A folding camera mast is held sideways by a stay. This part fixes the stay's lower end to the roof of a field robot.

- Datum: the mast's hinge line, 35.5 mm above an aluminium beam; y forward. The stay must turn about this same line, so that it folds with the mast.
- Beam: top face from y = -40 to 10, to stand on, but for an open T-slot from y = -20 to -10 along its whole length.
- A solar module begins at y = -15 and stands 25 mm above the beam.
- Stay: 8 mm thick, 16 mm wide, lying against the part's side.
- Screw: shoulder 8 mm in diameter and 16 mm long, then M6, with a wing nut that must clamp the stay when the mast stands.
- Side load: about 120 N at the hinge line, from jolts.
- Rain, bare hands.
- One for each robot, 12 a year.

The screw decides the thickness. Stay and lug together must be thicker than its 16 mm shoulder, or the wing nut runs up against the shoulder and clamps nothing. With 10 mm they make 18 mm, so the shoulder ends 2 mm inside the hole.

Strength follows easily: 120 N at 35.5 mm above the beam is 4.3 N m. The foot is 23 × 10 mm, but its rear 3 mm hang over the slot and cannot be welded; the 20 × 10 mm that stand on the beam see 13 MPa.

The foot runs from y = -13 to 10, 2 mm clear of the module and flush with the beam's front edge. The top is rounded and leaves at least 8 mm of metal round the hole.

It is a flat piece of 5052, laser-cut and tumbled, which takes off the sharp edges. The 8 mm hole is reamed only after welding, in line with the mast's hinge.

The part in FreeCAD (millimetres):

```python
"""Stay lug."""

import FreeCAD as App
import Part
from FreeCAD import Vector

MAST = 25
FOOT_T = 3
BUFFER_H = 20
HINGE_H = FOOT_T + BUFFER_H + MAST / 2
LUG_T = 10
PIVOT_D = 8

FOOT_EAR = 13


def stay_lug_blank():
    x = -LUG_T / 2
    profile = Part.makePolygon([
        Vector(x, -FOOT_EAR, -HINGE_H),
        Vector(x, 10, -HINGE_H),
        Vector(x, FOOT_EAR, FOOT_EAR),
        Vector(x, -FOOT_EAR, FOOT_EAR),
        Vector(x, -FOOT_EAR, -HINGE_H),
    ])
    blank = Part.Face(profile).extrude(Vector(LUG_T, 0, 0))
    ear_edges = [
        e for e in blank.Edges
        if abs(e.CenterOfMass.x) < 1e-6 and abs(e.CenterOfMass.z - FOOT_EAR) < 1e-6
    ]
    return blank.makeFillet(10, ear_edges)


pivot_hole = Part.makeCylinder(PIVOT_D / 2, LUG_T + 2, Vector(-LUG_T / 2 - 1, 0, 0), Vector(1, 0, 0))

lug = stay_lug_blank().cut(pivot_hole)

result = lug
Part.show(result)
```
